Background: a laser head rolls along a 20 × 20 mm arm on three wheels held between two plates. This is the plate on the head's side. Datum: arm centre; x along the arm, z up.
- Its inner face stands 11 mm from the arm's centre plane.
- M5 wheel bolts at (±20, −20) and at (0, 20). The upper one shifts 0.6 mm in adjustment.
- A vertical guide, 26.5 wide, lies on the outer face from z = −29.5 to 34.5. It can be threaded M3 where this plate asks, but not within 6 mm of the upper bolt. Its screws come from behind, with heads 1.65 high and 5.7 across.
- An M4 clamp screw passes freely at (0, −20).
- A cover sits on the top edge, which falls 1 in 2 both ways from z = 28.8.
- The end at x = −33 is the travel stop and takes 25 N.
- The head weighs 0.38 kg, 33 mm out from the plate.
- Make 1,500 a year.

All the interfaces lie in one plane, so a flat laser-cut plate is enough: 1.9 mm DC01, tumbled and powder coated. The head's overhang is only 3.7 N × 33 mm = 0.12 N·m.

The plate is 66 mm long, so its end at x = −33 is the stop itself. The top is a gable of slope 1 in 2 for the cover, and the lower edge at z = −30.5 backs the whole foot of the guide.

The guide's screws decide the hole pattern. Only 1 mm is free between plate and arm, and their heads are 1.65 mm high. I place them at x = ±9, z = 14 and −24, where the heads lie above and below the arm.

The two lower axle holes are drilled to 5.1 mm in a jig, because they align the carriage. This is done after coating, since powder in the bores would take up the bolts' 0.1 mm of play. The upper one is 6.5 mm, since its bolt sweeps 6.2. The clamp screw gets 5.5 mm.

CAD program (build123d, mm):

```python
"""Front plate, drawn lying flat: y is the brief's z, and z runs outward from the plate's inner face."""

from build123d import *

M3_CLEAR = 3.4
M5_CLEAR = 5.5
SHEET = 1.9
GRID = 20
SPACER_BORE = 5.1
THROW_HOLE = 6.5
WHEEL_OFF = 10  # wheel axle from the arm's upper or lower face
X_FIXED = [(-20, -GRID / 2 - WHEEL_OFF), (20, -GRID / 2 - WHEEL_OFF)]
X_SET = (0, GRID / 2 + WHEEL_OFF)
CARRIAGE_W, CARRIAGE_LOW, GABLE_APEX, GABLE_SLOPE = 66, -30.5, 28.8, 0.5
GUIDE_SCREWS = [(x, z) for z in (-24, 14) for x in (-9, 9)]
CLAMP_Z = -20


def outline(corners):
    """A flat shape through corners (x, y) or (x, y, radius)."""
    with BuildSketch() as shape:
        Polygon(*[c[:2] for c in corners], align=None)
        for x, y, radius in (c for c in corners if len(c) == 3):
            fillet(shape.vertices().sort_by_distance((x, y, 0))[0], radius)
    return shape.sketch


def about_y(half):
    return half + [(-x, *rest) for x, *rest in half[::-1] if x]


def carriage_outline():
    with BuildSketch() as blank:
        add(outline(about_y([(CARRIAGE_W / 2, CARRIAGE_LOW, 4), (CARRIAGE_W / 2, GABLE_APEX - GABLE_SLOPE * CARRIAGE_W / 2, 1), (0, GABLE_APEX, 3)])))
        with Locations(*X_FIXED):
            Circle(SPACER_BORE / 2, mode=Mode.SUBTRACT)
        with Locations((0, CLAMP_Z)):
            Circle(M5_CLEAR / 2, mode=Mode.SUBTRACT)  # the thumb screw passes freely
    return blank.sketch


def front_plate_blank():
    with BuildSketch() as blank:
        add(carriage_outline())
        with Locations(X_SET):
            Circle(THROW_HOLE / 2, mode=Mode.SUBTRACT)
        with Locations(*GUIDE_SCREWS):
            Circle(M3_CLEAR / 2, mode=Mode.SUBTRACT)
    return blank.sketch


with BuildPart() as plate:
    extrude(front_plate_blank(), amount=SHEET)

result = plate.part
```
